This piece joins a prosthetic hand to its friction wrist. Take the hand's mounting face as zero and measure toward the socket.

At zero, the hand's frame has a 12 mm reamed centre hole, 6 mm deep, and four M3 threads at ±8 and ±5 mm. A union collar surrounds the joint. Its lip has a 34.6 mm bore, with its inner face at 4.5 mm. An acetal bush, bored 34 mm and then pressed into the socket's ring with 0.08 mm interference, runs from 9 to 21 mm; its front face is the spring's rear seat. Between lip and bush go a 1 mm friction washer and a wave spring, 35 x 41 mm, that works at 1 mm.

An electrical socket screws into the centre, M8 x 0.75, with an 11 mm body behind it. The wearer turns the hand against 1.5 N m; a carried bag pulls with 245 N. Sweat gets in. 200 a year.

Everything here is round and must run true, so it is a turned part. It hangs at the end of the arm, so I use 7075 aluminium, anodised black against sweat.

The space between lip and spring seat is 4.5 mm. Less 1 mm for the washer and 1 mm for the spring, it leaves a flange 2.5 mm thick, which I make 41 mm across to cover the spring. The bag's 245 N shears the flange's root at only 245 / (π x 33.8 x 2.5) = 0.9 MPa, so room sets its thickness.

Once pressed in, the thin bush closes by about its interference, to a bore of 33.92 mm. The journal is 33.84 mm, which leaves about 0.08 mm play, and runs to the bush's far end. Journal and flange are cut in one chucking so that they are square to each other.

Inside, a 30 mm hollow makes room for the connector and the four M3 heads, and leaves a wall of 1.9 mm. A 5 mm web carries the screws and the connector's thread. An 11.97 mm pilot, 2 mm long, centres the hand, so the screws only clamp.

The part in CadQuery (millimetres):

```python
"""Wrist plate."""

import cadquery as cq

RUN = 0.03
COLLAR_LIP = 2.5
RING_FRONT = -8
JOURNAL_D = 34
BUSH_L = 11
FLANGE_D = 41
FLANGE_T = 2.5
PLATE_HOLLOW_D, PLATE_WEB, PILOT_D, PILOT_L, WASHER_T = 30, (-3, 2), 12, 2, 1
FLANGE_BACK = -COLLAR_LIP - WASHER_T - FLANGE_T
WRIST_SCREWS = [(y, z) for y in (-8, 8) for z in (-5, 5)]
COAX_D = 8


def lathe(*profile):
    """Revolves corners (diameter, z) about Z."""
    return cq.Workplane("XZ").polyline([(d / 2, z) for d, z in profile]).close().revolve(360, (0, 0, 0), (0, 1, 0))


def make_wrist_plate():
    """The hand's spigot, flange and neck. Z points to the hand, whose mounting face lies at Z = 2: a place d mm from that face toward the socket is at Z = 2 - d."""
    journal, back, flange, pilot, front = JOURNAL_D - 0.16, RING_FRONT - BUSH_L, FLANGE_BACK + FLANGE_T, PILOT_D - RUN, PLATE_WEB[1]
    plate = lathe((COAX_D, PLATE_WEB[0]), (PLATE_HOLLOW_D, PLATE_WEB[0]), (PLATE_HOLLOW_D, back), (journal - 1.4, back), (journal, back + 0.7), (journal, FLANGE_BACK),
                  (FLANGE_D, FLANGE_BACK), (FLANGE_D, flange), (journal, flange), (journal, front - 0.5), (journal - 1, front), (pilot, front),
                  (pilot, front + PILOT_L - 0.4), (pilot - 0.8, front + PILOT_L), (COAX_D, front + PILOT_L))
    screw_holes = (
        cq.Workplane("XY", origin=(0, 0, front))
        .pushPoints([(-z, y) for y, z in WRIST_SCREWS])
        .circle(3.4 / 2)
        .extrude(PLATE_WEB[0] - PLATE_WEB[1])
    )
    return plate.cut(screw_holes)


result = make_wrist_plate()
```
